- Needed: 30 a year, to carry a camera and a lamp that tilt together under water.
- Datum: the tilt axis along x; z is the line of sight, y up.
- Stainless shafts of Ø12 come in from both sides as far as x ±16. Each has a Ø4 cross hole at x ±20.5 for a 24 mm pin. Only one shaft drives, with 6 N m at peak.
- Camera: 1.0 kg, Ø82, its axis at y 58. Two 12 mm hose clamps at z 20 and 77 go round camera and platform.
- Lamp, 0.35 kg, hangs below: its clamp is 26 mm wide, with its top at y −10 and an M8 thread at z 46. It must not twist.
- It swings in a notch 112 mm wide, in fresh water and sea.

Stainless shafts in sea water would corrode an aluminium block round them, so I mill this from acetal.

The section is a trough 76 mm wide, from y −12 to 33. Its inner top edges are cut at 45°, and the camera touches the middle of these lands, at x ±29 and y 29. It centres itself there, and the clamps pull it down. The block runs from z −22 to 84, so both clamps lie on it fully.

One reamed Ø12 hole passes right through, which keeps the two shafts in line. An upright pin crosses it through each shaft. At 6 N m a pin presses with 6 / 0.018 = 333 N on 4 x 5 mm of acetal, or 17 MPa.

A groove 26.4 mm wide and 2 mm deep keeps the lamp's clamp from twisting, and its M8 screw is sunk into the trough's floor, clear of the camera. Four blind holes, Ø10, are in the underside.

The part in FreeCAD (millimetres):

```python
"""Camera platform. The camera lies on two 45 degree lands."""

import FreeCAD as App
import Part
from FreeCAD import Vector

CLEAR = {2.5: 2.7, 3: 3.4, 4: 4.5, 5: 5.5, 6: 6.6, 8: 9, 10: 10.5}
SUNK_HEAD = {3: (6.72, 2), 4: (8.96, 2.5), 5: (11.2, 3), 6: (13.44, 4), 8: (17.92, 5)}  # ISO 10642: head, key
LEAD_IN = 0.5
POINT = 0.3  # a 118 degree drill's point, per diameter
SIDES = (1, -1)  # port, starboard
TILT_SHAFT_R = 6
PLATFORM_W, PLATFORM_YS, PLATFORM_ENDS, PLATFORM_FLOOR, VEE_X = 76, (-12, 33), (-22, 84), 14, 25
TILT_LAMP_Z = 46
PLATFORM_PIN_X = 20.5
PLATFORM_GROOVE, PLATFORM_WELLS, PLATFORM_WELL = (26.4, 2), (26, (34, 64)), (10, 12)  # the groove keeps the lamp's clamp from turning


def both_sides(half):
    """The corners of a symmetric outline, from those of its port half."""
    return [*half, *((-x, y) for x, y in reversed(half) if x)]


PX = Vector(1, 0, 0)
PY = Vector(0, 1, 0)
NY = Vector(0, -1, 0)


def plain(d, mouths, depth, out, through=True, sink=0):
    """The solids to cut for holes that open at mouths, towards out."""
    tools = []
    for mouth in mouths:
        at = Vector(*mouth)
        tools.append(Part.makeCylinder(d / 2, depth, at, -out))
        if not through:
            tools.append(Part.makeCone(d / 2, 0, POINT * d, at - out * depth, -out))
        if sink:
            tools.append(Part.makeCone(sink / 2, 0, sink / 2, at, -out))
    return tools


def sunk(size, mouths, depth, out):
    return plain(CLEAR[size], mouths, depth, out, sink=SUNK_HEAD[size][0])


PLATFORM_HOLES = [
    *plain(4, [(s * PLATFORM_PIN_X, PLATFORM_FLOOR, 0) for s in SIDES], PLATFORM_FLOOR - PLATFORM_YS[0], PY),
    *sunk(8, [(0, PLATFORM_FLOOR, TILT_LAMP_Z)], PLATFORM_FLOOR - PLATFORM_YS[0], PY),
    *plain(PLATFORM_WELL[0], [(s * PLATFORM_WELLS[0], PLATFORM_YS[0], z) for z in PLATFORM_WELLS[1] for s in SIDES], PLATFORM_WELL[1], NY, through=False),
    *plain(2 * TILT_SHAFT_R, [(PLATFORM_W / 2, 0, 0)], PLATFORM_W, PX, sink=2 * (TILT_SHAFT_R + LEAD_IN)),
]

(low, high), half = PLATFORM_YS, PLATFORM_W / 2
groove, deep = PLATFORM_GROOVE[0] / 2, PLATFORM_GROOVE[1]
land = high - VEE_X
section = both_sides([
    (groove, low + deep), (groove, low), (half, low), (half, high),
    (VEE_X + land, high), (VEE_X, high - land), (VEE_X, PLATFORM_FLOOR),
])
points = [Vector(x, y, PLATFORM_ENDS[0]) for x, y in section]
profile = Part.Face(Part.makePolygon(points + points[:1]))
platform = profile.extrude(Vector(0, 0, PLATFORM_ENDS[1] - PLATFORM_ENDS[0]))
platform = platform.cut(PLATFORM_HOLES).removeSplitter()

result = platform
Part.show(result)
```
